A glass pane floats in an oven door. The two steel rails that hold it slide on six guides, one on each M5 stud. Design the guide.

Heights are counted from the stud's flange, on which the guide stands; the flange is 6.5 mm in diameter.
- With the door shut, each rail lies between 7.3 and 9.3 mm. Its guide holes are 8 mm.
- From there it must be free to move 1.5 mm toward the flange and 2.5 mm away, and stop at both ends.
- A coil spring, 10 mm inside and 12 mm outside, stands round the guide and pushes the rail away from the flange with up to 19 N.
- A flange nut, 11.8 mm across, closes the stud's end and must be tightened hard without pinching the rail.
- Warm, dry, no grease.

3,600 are needed a year.

The nut has to clamp something solid while the rail stays loose, so the guide is a stepped sleeve that fills the space between flange and nut.

Its shoulder is at 5.8 mm, 1.5 mm below the rail's resting place. Its end is at 11.8 mm, 2.5 mm above the rail, and there the nut's flange forms the other stop. The neck is 7 mm in the rail's 8 mm hole, which leaves 0.5 mm all round for studs that never stand quite true.

The body is 9.5 mm. It centres the 10 mm spring with 0.25 mm all round, and is too wide to enter the rail's hole. A 5.2 mm bore slips over the stud.

I turn it from free-cutting brass, drilled and parted off in one run. Brass slides on the steel rail without grease. A small chamfer at the neck's end leads the rail on.

CAD program (build123d, mm):

```python
"""Pane spacer. The nut draws it tight on its stud; it centres the spring, and the rail floats on its neck between shoulder and nut."""

from build123d import *

PZ = (0, 0, 1)
STUD_HEAD = {4: (10, 1.2), 5: (6.5, 0.8), 6: (7.5, 0.8)}  # weld studs, which stand on their head or flange: diameter, height
LEAD_IN = 0.3  # chamfer at the mouth of a bore or the end of a spigot
SKIN, SHEET = 1.0, 1.2
BASE_X = 40
DOOR_X1 = BASE_X
DOOR_INSIDE_X = DOOR_X1 - SHEET
PANE_T = 12.7
PANE_X = 16
PANE_OUT, PANE_IN = 2.5, 1.5  # float: the pane follows the gasket through 1.3 of draw-in or set, 0.3 of glass and 0.3 of play, and 10 mbar of purge gas lifts it
PAD = 1
RAIL_X = PANE_X + PANE_T + PAD  # middle of the rail, which is two sheets of SKIN thick
SPACER_BORE = 5.2
SPACER_D = 9.5
GUIDE_D = 7
SPRING_FITTED = DOOR_INSIDE_X - RAIL_X - SKIN
SPACER_STOP = SPRING_FITTED - PANE_IN - STUD_HEAD[5][1]
SPACER_L = SPACER_STOP + PANE_IN + 2 * SKIN + PANE_OUT


def outline(points):
    """A polygon; a third number rounds that corner."""
    with BuildSketch() as sketch:
        Polygon(*[p[:2] for p in points], align=None)
        for x, y, radius in (p for p in points if len(p) == 3):
            fillet(sketch.vertices().sort_by_distance((x, y, 0))[0], radius)
    return sketch.sketch


def turned(profile, mode=Mode.ADD):
    """Revolves an outline of (radius, z) about Z."""
    revolve(Plane.XZ * outline(profile), Axis.Z, mode=mode)


def rod(points, way, d, length, mode=Mode.ADD):
    with Locations(*[Plane(p, z_dir=way) for p in points]):
        Cylinder(d / 2, length, align=(Align.CENTER, Align.CENTER, Align.MIN), mode=mode)


def disc(d, span, mode=Mode.ADD):
    rod([(0, 0, min(span))], PZ, d, abs(span[1] - span[0]), mode)


def bore(d, span):
    disc(d, span, Mode.SUBTRACT)


body, neck = SPACER_D / 2, GUIDE_D / 2
with BuildPart() as part:
    turned([(0, 0), (body, 0), (body, SPACER_STOP), (neck, SPACER_STOP), (neck, SPACER_L - LEAD_IN), (neck - LEAD_IN / 2, SPACER_L), (0, SPACER_L)])
    bore(SPACER_BORE, (0, SPACER_L))

result = part.part
```
